- Tool face of a small exhibition robot, turned by a flat reducer.
- Tool side: ISO 9409-1-31.5-4-M5. That is four M5 on a Ø31.5 circle, a Ø40 h8 pilot 6 high, a Ø20 H7 recess clear to a depth of 6, and a Ø5 dowel hole on the same circle.
- Datum: the reducer's output face. The tool face lies 12 mm in front.
- Output: Ø30.97, four M3 threads at radius 6.5, 7 deep.
- The reducer's fixed body, Ø42.5, ends 3 mm behind the datum.
- A fixed housing of Ø55 bore surrounds the part up to 3 mm in front of the datum.
- Loads: 1 kg tool, a 150 N pull in any direction, 8 N·m peak about the axis.
- Yearly: three.

The standard fixes the front and the reducer fixes the back, so the design lies in what joins them within 12 mm. I turn it from 6061 in two holdings, as the recesses open to opposite faces. The rear one is turned with the finished pilot in soft jaws bored in place, so pilot and reducer share an axis within a few hundredths.

The M3 screws are at radius 6.5, inside the Ø20 recess, and their heads are 3 mm high. I make the recess 9.5 mm deep, which leaves 6.5 mm clear above the heads and a 2.5 mm web under them. An M3 × 8 screw then has 5.5 mm of thread. By friction the four hold about 4 × 2.2 kN × 0.15 × 6.5 mm = 8.6 N·m, just over the peak.

At the back, a Ø31 recess 1.5 mm deep centres the part on the output and stays 1.5 mm off the fixed body. The outside is Ø54, 0.5 mm a side inside the housing. The M5 threads are 7.5 mm deep, and their drilled ends stop 2.9 mm short of the rear recess.

The model, in FreeCAD:

```python
"""Tool flange. z points toward the tool. The datum, the reducer's output face, is at z = 70 (TOOL_FACE), and the tool side ends at z = 82 (FLANGE_REACH)."""

import math
import FreeCAD as App
import Part
from FreeCAD import Vector

PITCH = {3: 0.5, 4: 0.7, 5: 0.8, 6: 1.0, 8: 1.25, 10: 1.5}
CLEARANCE = {3: 3.4, 4: 4.5, 5: 5.5, 6: 6.6, 8: 9.0}
LEAD_IN = 0.5
SHAFT_FIT = 0.02
REAM_STOCK = 0.2


def polar(radius, angle):
    return radius * math.cos(math.radians(angle)), radius * math.sin(math.radians(angle))


def pattern(radius, count, start=0.0):
    return [polar(radius, start + 360 * k / count) for k in range(count)]


FLANGE_REACH = 82
WAVE_OUTPUT = (31, 25)
TOOL_BOLTS = pattern(6.5, 4)
PILOT_DEPTH = 1.5
NOSE_UNIT_Z = 45
TOOL_FACE = NOSE_UNIT_Z + WAVE_OUTPUT[1]
TOOL_WEB = 2.5

start = TOOL_FACE - PILOT_DEPTH
rim, rim_end = 54 / 2, FLANGE_REACH - 6
spigot = (40 - SHAFT_FIT) / 2
pilot = WAVE_OUTPUT[0] / 2
bore = 5 / 2
recess, recess_floor = 20 / 2, TOOL_FACE + TOOL_WEB

# Half of the section as (radius, z), anticlockwise. Outer corners are chamfered.
section = [
    (rim - LEAD_IN, start),
    (rim, start + LEAD_IN),
    (rim, rim_end - LEAD_IN),
    (rim - LEAD_IN, rim_end),
    (spigot, rim_end),
    (spigot, FLANGE_REACH - LEAD_IN),
    (spigot - LEAD_IN, FLANGE_REACH),
    (recess + LEAD_IN, FLANGE_REACH),
    (recess, FLANGE_REACH - LEAD_IN),
    (recess, recess_floor),
    (bore + LEAD_IN, recess_floor),
    (bore, recess_floor - LEAD_IN),
    (bore, TOOL_FACE + LEAD_IN),
    (bore + LEAD_IN, TOOL_FACE),
    (pilot, TOOL_FACE),
    (pilot, start + LEAD_IN),
    (pilot + LEAD_IN, start),
]

# Each line: places, the face that they open in, and the diameter and depth of each step, from the face down.
TOOL_HOLES = {
    "tool": (pattern(15.75, 4, 45), FLANGE_REACH, [(5, 7.5), (5 - PITCH[5], 7.5 + 2 * PITCH[5])]),
    "dowel": ([(0, 15.75)], FLANGE_REACH, [(5, 6), (5 - REAM_STOCK, 6 + 1)]),
    "output": (TOOL_BOLTS, TOOL_FACE + TOOL_WEB, [(CLEARANCE[3], TOOL_WEB)]),
}


def revolved(section):
    points = [Vector(r, 0, z) for r, z in section]
    half = Part.Face(Part.makePolygon(points + points[:1]))
    return half.revolve(Vector(0, 0, 0), Vector(0, 0, 1), 360)


def holes(body, table):
    for at, z, steps in table.values():
        for x, y in at:
            for diameter, depth in steps:
                body = body.cut(Part.makeCylinder(diameter / 2, depth, Vector(x, y, z - depth)))
    return body


part = holes(revolved(section), TOOL_HOLES)

result = part.removeSplitter()
Part.show(result)
```
